This piece closes the arm side of a robot's oil-filled iron shoulder gearbox and must let the oil be changed; 200 a year. From the shoulder axis, with y up, z = 0 in the moving arm's face and z rising inwards, the housing's rim stands at z 44, spans x −211 to 132 and y −198 to 148, and has M8 threads at (−133, −174), (−198, −112), (−186, 15), (−137, 102), (−42, 136), (55, 122), (121, 45), (121, −45), (114, −135), (64, −137) and (−23, −187), and 8 mm dowels, 10 mm proud, at (−192, −50) and (123, 0); tapered bearings 100×140×25 on the axis and 20×47×15.25 at (−66, −104) start at z 17.5 and 14, a 95 mm shaft passes out, and a gear rim of radii 90 to 106 reaches z 33. The arm's dog sweeps radii 87 to 135 up to z 20, and 48×54×26 buffers, from z −1 to 25, stop it at −64.5° and 179.5° with up to 50 kN.

Gear rim and dog overlap in radius, with only 13 mm between them, so the wall has to pass through that gap. A groove for the rim is milled to z 32, and the wall behind it ends at z 24.5. That leaves 7.5 mm of iron and 4.5 mm of air over the dog.

Cast iron matches the housing, so the bearing seats grow with it. Sand casting makes the uneven outside without a permanent mould. Elsewhere the wall is 12 mm thick, with four ribs that stay 5 mm clear of the dog.

Both buffers lean on one block cast round the small bearing's boss, since the two stopping places lie on either side of it. The buffers reach z 25 and the wall ends at z 24.5, so each has a seat milled to z 26, under which 6 mm of wall remain. The seats are 55 mm long, 1 mm more than the buffers: with seats of 33 mm, the other 21 mm of each buffer would run 0.5 mm into the wall.

The shaft seal goes in from the inside, before the bearing, and rests on a lip of 110 mm bore. Two dowel holes locate the lid. The fill plug sits high in its outer face, at y 95, and the drain plug low, at y −150. The chamber reaches down to y −188, so about a quarter of a litre of the 3.3 stays in it at an oil change.

The model, in CadQuery:

```python
"""Shoulder lid."""

import math
import cadquery as cq

RANGES = ((-180, 180), (-90, 150), (-245, 65), (-200, 200), (-115, 115), (-400, 400))
STOCK = 3  # on cast faces that are machined
DRAFT = 1.2
LEAD_IN = 0.5
SHIM = 0.5  # a pack behind one ring of each pair of tapered bearings, chosen to preload them
CLEARANCE = {3: 3.4, 4: 4.5, 5: 5.5, 6: 6.6, 8: 9, 10: 11, 12: 13.5, 16: 18}  # ISO 273 medium, but for M16, where it has 17.5
SPOTFACE = {3: 6.5, 4: 8, 5: 10, 6: 11, 8: 15, 10: 18, 12: 20, 16: 33}  # DIN 974
CENTRE = [(0, 0)]


def polar(radius, angle):
    return radius * math.cos(math.radians(angle)), radius * math.sin(math.radians(angle))


def oblong(x0, x1, y0, y1, r):
    """The corner circles of a rectangle."""
    return [(x1 - r, y0 + r, r), (x1 - r, y1 - r, r), (x0 + r, y1 - r, r), (x0 + r, y0 + r, r)]


def moved(spots, by):
    return [(x + by[0], y + by[1], *rest) for x, y, *rest in spots]


def included(a, b, opposite):
    """The angle between two sides of a triangle."""
    return math.degrees(math.acos((a * a + b * b - opposite * opposite) / (2 * a * b)))


def outline(circles, grow=0, z=0):
    """A band drawn anticlockwise round circles (x, y, r); a negative radius is a hollow."""
    rounds = [(cq.Vector(x, y, z), r + grow) for x, y, r in circles]
    if len(rounds) == 1:
        return cq.Wire.makeCircle(rounds[0][1], rounds[0][0], cq.Vector(0, 0, 1))
    spans = list(zip(rounds, rounds[1:] + rounds[:1]))
    normals = [math.degrees(math.atan2((b - a).y, (b - a).x) - math.acos((ra - rb) / (b - a).Length)) for (a, ra), (b, rb) in spans]
    edges = []
    for k, ((a, ra), (b, rb)) in enumerate(spans):
        wrap = (normals[k] - normals[k - 1]) % 360 - 360 * (ra < 0)
        edges.append(cq.Edge.makeThreePointArc(*(a + cq.Vector(*polar(ra, normals[k - 1] + wrap * t)) for t in (0, 0.5, 1))))
        edges.append(cq.Edge.makeLine(a + cq.Vector(*polar(ra, normals[k])), b + cq.Vector(*polar(rb, normals[k]))))
    return cq.Wire.assembleEdges(edges)


def lean(height, draft=DRAFT):
    return abs(height) * math.tan(math.radians(draft))


def slab(circles, z0, z1, edge=0, grow=0):
    """An outline drawn down from z0 to z1 with draft, its far edge rounded."""
    sections = [outline(circles, grow, z0), outline(circles, grow - lean(z1 - z0), z1)]
    solid = cq.Workplane(obj=cq.Solid.makeLoft(sections, True))
    return solid.faces("<Z").edges().fillet(edge) if edge else solid


def boss(at, radius, z0, z1, edge=0):
    return slab([(*at, radius)], z0, z1, edge)


def turned(body, angle):
    return body.rotate((0, 0, 0), (0, 0, 1), angle)


def drilled(spots, d, z0, z1):
    return cq.Workplane(origin=(0, 0, z0)).pushPoints(spots).circle(d / 2).extrude(z1 - z0)


def seat(spot, d, z0, z1):
    """A fine bore with a lead-in."""
    r, depth = d / 2, z0 - z1
    return (
        cq.Workplane("XZ")
        .polyline([(0, 0), (r + LEAD_IN, 0), (r, -LEAD_IN), (r, -depth), (0, -depth)])
        .close()
        .revolve(360, (0, 0, 0), (0, 1, 0))
        .translate((*spot, z0))
    )


def housing(outside):
    """Tapered bearings sit N7, and shims set their clearance."""
    return outside - round(0.003 * math.sqrt(outside), 3)


# tapered roller bearings: outside, and from their maker's table the bore of the shoulder behind the cup, and the depth that the cage needs there
B32920, B32920_CAGE = 140, (131, 5)
B30204, B30204_CAGE = 47, (41, 2)

PLUG, PLUG_PITCH, PLUG_LENGTH = 10, 1, 8  # DIN 906 M10x1

LAST_CENTRES, MIDDLE_CENTRES, FIRST_CENTRES = 2.5 * (15 + 84) / 2, 1.5 * (22 + 102) / 2, 1 * (17 + 101) / 2
LAST_WHEEL_TIP = 2.5 * (84 + 2 - 2 * 0.45)
BIG_RADII = (LAST_CENTRES, 87.5, 110)  # pinion shaft, cluster and motor from the joint's axis
LID_BOSS = 2
LID_OUTSIDE = 32
LID_FLOOR = 44
MAIN_GEAR_Z = (46, 80)
MAIN_BEARING_Z, PINION_BEARING_Z = 17.5, 27
MAIN_SEAL, MAIN_SEAL_WIDTH = 120, 8
MAIN_LIP = 110
MAIN_RIM_DROP = 13
MAIN_RIM_BORE = 180

PINION_ANGLE = -41.6 - included(BIG_RADII[2], BIG_RADII[1], FIRST_CENTRES) - included(BIG_RADII[1], BIG_RADII[0], MIDDLE_CENTRES)
PINION_SPOT = polar(BIG_RADII[0], PINION_ANGLE)
CASING_JOINT = [(114, -128, 20), (114, 61, 20), (0, 0, 148), (-45, -5, 155), (-140, -115, 73), (*PINION_SPOT, 92), (23, -160, -12)]  # the chamber and its lid keep clear of the casting that the shoulder stands on
SHOULDER_LID_SCREWS = [(-133, -174), (-198, -112), (-186, 15), (-137, 102), (-42, 136), (55, 122), (121, 45), (121, -45), (114, -135), (64, -137)]
SHOULDER_EAR = moved([(*polar(93, -62), 11), (*polar(70, -62), 23)], PINION_SPOT)  # for a screw where the second wheel leaves no room for a boss
SHOULDER_LID_DOWELS = [(-192, -50), (123, 0)]
SHOULDER_LID_DISH = 117  # radius of the wall behind the groove for the take-up gear
ARM_DOG_REACH, ARM_DOG_HALF, ARM_DOG_HIGH, ARM_DOG_PAST = (87, 135), 15, 20, 2
ARM_DOG_ANGLE = PINION_ANGLE + 90 - sum(RANGES[1]) / 2
ARM_BUFFER, ARM_BUFFER_Z = (ARM_DOG_REACH[1] - ARM_DOG_REACH[0], 54, 26), 12  # wide, long and high, and the height of its middle
ARM_BUFFER_BLOCK = [(80, 0, 22), (134, -76, 9), (168, -35, 15), (168, 35, 15), (134, 76, 9)]  # X runs through the pinion shaft
SHOULDER_FILL, SHOULDER_DRAIN = (-100, 95), (-150, -150)  # in the lid; 3.3 litres of oil stand 30 over the axis, and the air above takes up their expansion


def shoulder_lid_body():
    """The arm side of the gear chamber, as cast."""
    body = (
        slab(CASING_JOINT, LID_FLOOR + STOCK, LID_OUTSIDE, 2, grow=-1.8)
        .union(slab(SHOULDER_EAR, LID_FLOOR + STOCK, LID_OUTSIDE, 2))
        .union(boss((0, 0), 82, LID_OUTSIDE + 1, 12, 3))
        .union(boss((0, 0), 74, 13, LID_BOSS - STOCK))
        .union(boss(PINION_SPOT, 36, LID_OUTSIDE + 1, 18, 4))
        .union(turned(slab(ARM_BUFFER_BLOCK, LID_OUTSIDE + 1, LID_BOSS - STOCK), PINION_ANGLE))
        .union(boss((0, 0), SHOULDER_LID_DISH, LID_OUTSIDE + 1, ARM_DOG_HIGH + 4.5, 2))
    )
    for angle, reach in ((85, 124), (120, 140), (160, 170), (-60, 135)):  # ribs; they and the dish are low enough for the dog to pass
        body = body.union(turned(slab(oblong(70, reach, -8, 8, 5), LID_OUTSIDE + 1, ARM_DOG_HIGH + 5, 2), angle))
    return body


# joint face and hub
part = shoulder_lid_body().intersect(
    cq.Workplane(origin=(0, 0, LID_BOSS)).box(900, 900, LID_FLOOR - LID_BOSS, centered=(True, True, False))
)

# groove for the take-up gear, with room on each side of it
groove_z = MAIN_GEAR_Z[0] - MAIN_RIM_DROP - 1
part = part.cut(
    cq.Workplane(origin=(0, 0, groove_z))
    .circle(LAST_WHEEL_TIP / 2 + 2)
    .circle(MAIN_RIM_BORE / 2 - 2)
    .extrude(LID_FLOOR + 1 - groove_z)
)

# main bearing, the room for its cage, and the seal that goes in before it and stops against a lip
main_z = MAIN_BEARING_Z - SHIM
behind = main_z - B32920_CAGE[1]
part = (
    part.cut(seat((0, 0), housing(B32920), LID_FLOOR, main_z))
    .cut(drilled(CENTRE, B32920_CAGE[0], LID_FLOOR, behind))
    .cut(seat((0, 0), MAIN_SEAL, behind, behind - MAIN_SEAL_WIDTH))
    .cut(drilled(CENTRE, MAIN_LIP, behind, LID_BOSS - 1))
)

# way to the pinion bearing, its seat and relief
pinion_top = LID_FLOOR - MAIN_RIM_DROP
pinion_z = PINION_BEARING_Z - SHIM - MAIN_RIM_DROP
part = (
    part.cut(drilled([PINION_SPOT], B30204 + 5, LID_FLOOR + 1, pinion_top))
    .cut(seat(PINION_SPOT, housing(B30204), pinion_top, pinion_z))
    .cut(drilled([PINION_SPOT], B30204_CAGE[0], pinion_top, pinion_z - B30204_CAGE[1]))
)

# dowels
part = part.cut(drilled(SHOULDER_LID_DOWELS, 8, LID_FLOOR + 1, LID_OUTSIDE - 1))

# screws and their spot faces
screws = SHOULDER_LID_SCREWS + [SHOULDER_EAR[0][:2]]
part = part.cut(drilled(screws, SPOTFACE[8], LID_OUTSIDE + 1, LID_BOSS - 1))
part = part.cut(drilled(screws, CLEARANCE[8], LID_OUTSIDE + 1, LID_FLOOR + 1))

# buffer seats, under the whole buffer, which reaches past the wall's face
for end, way in zip(RANGES[1], (-1, 1)):
    buffer_seat = (
        cq.Workplane(origin=(0, 0, ARM_BUFFER_Z + ARM_BUFFER[2] / 2 + 1))
        .center(0, 0.5)
        .rect(ARM_BUFFER[0] + 14, ARM_BUFFER[1] + 1)
        .extrude(-40)
        .edges("|Z")
        .fillet(6)
    )
    buffer_seat = turned(buffer_seat, 90 + 90 * way).translate((sum(ARM_DOG_REACH) / 2, way * (ARM_DOG_HALF + ARM_BUFFER[1] / 2), 0))
    part = part.cut(turned(buffer_seat, 90 + end + ARM_DOG_ANGLE + way * ARM_DOG_PAST))

# zero mark: a dimple. With an axis at its zero, those on its two links stand in line, and its turn count is set there
part = part.cut(cq.Workplane("YZ", origin=(-82, 0, 18)).circle(3 / 2).extrude(2.5))

# fill and drain plugs
plugs, plug_z = [SHOULDER_FILL, SHOULDER_DRAIN], LID_OUTSIDE + 0.5
part = (
    part.cut(drilled(plugs, 15, plug_z, LID_BOSS - 1))
    .cut(drilled(plugs, PLUG - PLUG_PITCH, plug_z, plug_z + 14))
    .cut(drilled(plugs, PLUG, plug_z, plug_z + PLUG_LENGTH + 2))
)

result = part
```
